Between the chest and the flank of a guide robot the front is open, and this painted part closes it on the right side. Seen from the side, its face follows the flank's front line through points (260, 62), (256, 196), (232, 332) and (122, 592) mm ahead of the waist axis and above the counter; the flank is 1.2 mm sheet with its outer face 234.7 mm from the robot's middle, and the chest's side is at 200 mm. The chest must come off forward while the flank stays on. A lug on the chest has an M4 thread 208 mm from the middle and 20 mm up the slope from the third point; visitors push here with up to 100 N, indoors, and two are needed a year.

One strip with two shallow bends, of 8° and 13°, follows the whole line, so no seam crosses the painted front. Three flat strips would need two welds ground smooth. The strip is 5052-H32, 1.2 mm like the flank it is welded to, with 1.5 mm inside bends.

It is 34.2 mm wide. That covers the flank's cut edge on the outside and leaves 0.5 mm to the chest, so the two do not rub each other's paint.

The edge beside the chest would otherwise be held only from the flank, 34 mm away, and would give under a push. An M4 screw into the chest's lug would tie it to the chest, but only there: 290 mm of the edge below the screw and 260 mm above it would stay free. A push of 100 N on the free edge puts about 50 N mm on each millimetre of the strip's root, which makes 6 × 50 / 1.2² = 208 N/mm², and the sheet, softened there by the weld to the flank, yields at about 90. The strip also lies in front of the lug, which would keep the chest from coming off while the flank is on. So the strip has no hole, and the chest's designer is asked to leave off the lug, 16 × 12 × 12 mm, and its screw. Instead, the strip's ends are welded to the flank's folded-in bottom and top, where the filler bridges a gap of about 0.8 mm. An aluminium bar 8 mm wide and 6 mm deep, bent to the same line, is glued behind the edge between them, where the lug would be in its way. It goes in after the welding, whose heat the glue would not stand, and stops 3 mm short of the strip's ends to clear the folds. It spreads the push over about 170 mm of the strip, and its middle is 29 mm from the flank. That leaves 100 / 170 × 29 = 17 N mm on each millimetre of the root and brings the stress down to about a third, 6 × 17 / 1.2² = 71 N/mm², which the softened sheet bears. The edges are broken 0.3 mm, since visitors touch them.

CAD program (OpenSCAD, mm):

```openscad
// Right flank front.
//
// x points backward from the waist axis, y up from the counter, and z toward the robot's middle, from the middle of the strip's width.

$fn = 360;

EPS = 0.1;
EDGE_BREAK = 0.3; // on the cut edges that a hand meets
BASE_T = 6;
DRUM_H = 34;
RING_H = 20;
RING_RISE = 2;
FLOOR_Z = BASE_T + DRUM_H + RING_H + RING_RISE;
CHEST_X = 200;
FLANK_X = 234.7;
SKIN_T = 1.2;
SKIN_R = 1.5;
FLANK_GAP = 0.5;
FLANK_FRONT = [[-260, FLOOR_Z], [-256, 196], [-232, 332], [-122, 592]];
// the bar glued behind the edge: width, depth, inside bends, and how far it stops short of the strip's ends
BAR_W = 8;
BAR_T = 6;
BAR_R = 18;
BAR_END = 3;
FLANK_W = FLANK_X - CHEST_X - FLANK_GAP;

function unit(v) = v / norm(v);
function right(a, b) = let (d = unit(b - a)) [d[1], -d[0]];
function reversed(list) = [for (i = [len(list) - 1 : -1 : 0]) list[i]];

// A line of corners moved to its right.
function shifted(line, by) =
    let (last = len(line) - 1)
    [for (i = [0 : last])
        let (
            j = max(i, 1),
            k = min(i, last - 1),
            m = right(line[j - 1], line[j]),
            n = right(line[k], line[k + 1])
        )
        line[i] + (m + n) * by / (1 + m * n)];

// A line of corners with both ends moved outward.
function lengthened(line, by) =
    let (last = len(line) - 1)
    [for (i = [0 : last])
        i == 0 ? line[0] + unit(line[0] - line[1]) * by :
        i == last ? line[last] + unit(line[last] - line[last - 1]) * by :
        line[i]];

// The bends of a line as arcs; all bends turn right.
function rounded(line, r) =
    let (last = len(line) - 1)
    concat(
        [line[0]],
        [for (i = [1 : last - 1])
            let (
                m = right(line[i - 1], line[i]),
                n = right(line[i], line[i + 1]),
                c = line[i] + (m + n) * r / (1 + m * n),
                from = atan2(m[1], m[0]),
                to = atan2(n[1], n[0]),
                steps = ceil($fn * abs(to - from) / 360)
            )
            for (k = [0 : steps])
                let (a = from + (to - from) * k / steps)
                c - r * [cos(a), sin(a)]],
        [line[last]]
    );

// The section of bent sheet: the metal lies right of the line, and all bends turn right.
module folded(line, t, r) {
    polygon(concat(rounded(line, r + t), reversed(rounded(shifted(line, t), r))));
}

// The space right of a line.
module behind(line, r) {
    back = shifted(line, 10);
    polygon(concat(rounded(line, r), [back[len(back) - 1], back[0]]));
}

// The space behind the sheet, flared at the strip's two ends.
module hollow() {
    inner = lengthened(shifted(FLANK_FRONT, SKIN_T), -EDGE_BREAK);
    lip = lengthened(shifted(FLANK_FRONT, SKIN_T - EDGE_BREAK - EPS), EPS);
    back = shifted(lip, 10);
    last = len(lip) - 1;
    polygon(concat([lip[0]], rounded(inner, SKIN_R), [lip[last], back[last], back[0]]));
}

// The bent strip, with the cut edges on both faces as the brush leaves them.
module sheet() {
    difference() {
        hull() {
            linear_extrude(height = FLANK_W - 2 * EDGE_BREAK, center = true)
                folded(lengthened(FLANK_FRONT, -EDGE_BREAK), SKIN_T, SKIN_R);
            linear_extrude(height = FLANK_W, center = true)
                folded(shifted(FLANK_FRONT, EDGE_BREAK), SKIN_T, SKIN_R - EDGE_BREAK);
        }

        linear_extrude(height = FLANK_W + 2, center = true)
            hollow();

        // inner long edges
        for (side = [0, 1])
            mirror([0, 0, side])
                hull() {
                    translate([0, 0, FLANK_W / 2 - EDGE_BREAK - EPS])
                        linear_extrude(height = EPS / 10)
                            behind(lengthened(shifted(FLANK_FRONT, SKIN_T + EPS), 1), SKIN_R - EPS);
                    translate([0, 0, FLANK_W / 2 + EPS])
                        linear_extrude(height = EPS / 10)
                            behind(lengthened(shifted(FLANK_FRONT, SKIN_T - EDGE_BREAK - EPS), 1),
                                   SKIN_R + EDGE_BREAK + EPS);
                }
    }
}

// the bar is drawn from the middle of the sheet, so that the two make one solid
bar = lengthened(shifted(FLANK_FRONT, SKIN_T / 2), -BAR_END);

union() {
    sheet();
    translate([0, 0, FLANK_W / 2 - BAR_W])
        linear_extrude(height = BAR_W)
            folded(bar, BAR_T + SKIN_T / 2, BAR_R);
}
```
